Flat cardboard cases stand on edge in a magazine, and two small catches hold back the lower edge of the first one until suction cups pull it out. The datum is the level on which the cards stand. Each catch sits on the front end of a 12 mm aluminium plate, whose top is 0.2 mm below the datum and which reaches 170 mm down. The first card's face is flush with that end. A card is 3 mm thick, 950 high and 0.8 kg, and the lowest cups grip it 150 mm up. If the whole stack leans forward, each catch takes 70 N. Cards rub past it all day. That makes 40 catches a year.

The card must bow and slip over the catch, so I want a thin, smooth edge in front of it and nothing more. A flat strip of 2 mm stainless does this. It doesn't wear through a coating, and no paint rubs off on the board.

The strip is 20 mm wide and 68 long, laser-cut with 4 mm corners. It stands 8 mm above the level of the cards. Whether 8 mm holds every board and still lets it go is still to be tested; the strip is cheap to change.

The cards push the strip away from the plate, so it bends from its upper screw. That screw's head is 9.5 mm wide and, when tight, grips the strip up to 19.25 mm below the datum. With 70 N at the tip, the stress there is 70 × 27.25 / (20 × 2² / 6) = 143 MPa. Stainless 304 yields at about 210 MPa, so it springs back. With the screw loose, the section through its hole would take 70 × 32 / (14.5 × 2² / 6) = 232 MPa, and the strip could stay bent; so the screws go in with thread-locker. Two M5 button screws, 24 and 44 mm below the datum, hold it on the end of the 12 mm plate and stop it from turning. They pass through two holes of 5.5 mm on its middle line; a plain strip couldn't be fastened to the plate, and would hold no card back.

The part in CadQuery (millimetres):

```python
"""Blank lip."""

import cadquery as cq

# Holds back the first blank's lower edge
blank_lip = (
    cq.Workplane("XZ")
    .center(0, (-60 + 8) / 2)
    .rect(20, 68)
    .extrude(-2)
    .edges("|Y")
    .fillet(4)
)

# Clearance holes for the two M5 screws
blank_lip = (
    blank_lip.faces(">Y")
    .workplane(origin=(0, 0, 0))
    .pushPoints([(0, z) for z in (-24, -44)])
    .hole(5.5)
)

result = blank_lip
```
